- This wall closes one end of the sunken well under a cart's lift table and ties the frame together across its width.
- Datum: x from the cart's middle, z from the floor. The well's end face is at y 675.
- Two beams, each from x 270 to 390 on either side, pass through at z 50 to 225. Behind y 690 they rise to z 502, with an inside corner radius of 8 mm.
- Deck underside at z 502; side skirts at x 992; lowest edge allowed at z 50.
- Up to three cable bundles pass at z 180 and x -440, 0 and 440, in grommets for 70 mm holes.
- A lift cylinder stands outboard of each beam at x 800 and presses down with up to 22 kN. The wall helps to carry that to the beam.
- 100 a year, for indoor use.

One plate across the full 1984 mm carries both corner loads to the beams without a joint between them. It is laser-cut from 15 mm S355 and drops over the beams from above, so it has two open notches, 121 mm wide. That leaves 0.5 mm on each side for fitting and welding. The notches reach z 233, which clears the 8 mm corner radius of the beams.

Above a notch, 269 mm of plate remains. A cylinder at x 800 acts 410 mm outside the beam: 22 kN x 0.41 m = 9 kN m. The plate alone would carry that at 50 MPa, so the notch does no harm. The three 70 mm holes for the grommets are cut in the same run; the outer two are centred 50 mm outside the beams, where the plate has its full height of 452 mm.

CAD program (FreeCAD, mm):

```python
"""Bulkhead. End wall of the well; it drops over both beams.
Drawn lying flat: x is from the cart's middle, y is the height above the floor, and z = 0 is the middle of the plate's thickness."""

import FreeCAD as App
import Part
from FreeCAD import Vector

WIDTH = 2000
TOP = 510
LOW = 50
DECK_T, SKIN_T, OVERHANG = 8, 3, 5
UNDER = TOP - DECK_T
FRAME_X = WIDTH / 2 - OVERHANG - SKIN_T
SILL_TOP = 225
RIB_T = 15
BEAM_IN = 270
BEAM_OUT = 390
WELL_R = 8
WAY_D = 70
LANE_X = 440
LANE_Z = 180


def both_halves(*points):
    """The outline whose right half runs through the points."""
    corners = list(points) + [(-x, y) for x, y in reversed(points)]
    at = [Vector(x, y, 0) for x, y in corners]
    return Part.Face(Part.makePolygon(at + [at[0]]))


def plate(face, t, *drilled):
    """A flat plate about z = 0, with (diameter, points) holes."""
    p = face.translated(Vector(0, 0, -t / 2)).extrude(Vector(0, 0, t))
    for d, points in drilled:
        for x, y in points:
            p = p.cut(Part.makeCylinder(d / 2, t + 2, Vector(x, y, -t / 2 - 1)))
    return p


gap, notch = 0.5, SILL_TOP + WELL_R
wall = both_halves((BEAM_IN - gap, LOW), (BEAM_IN - gap, notch), (BEAM_OUT + gap, notch), (BEAM_OUT + gap, LOW), (FRAME_X, LOW), (FRAME_X, UNDER))

result = plate(wall, RIB_T, (WAY_D, [(x, LANE_Z) for x in (-LANE_X, 0, LANE_X)]))
Part.show(result)
```
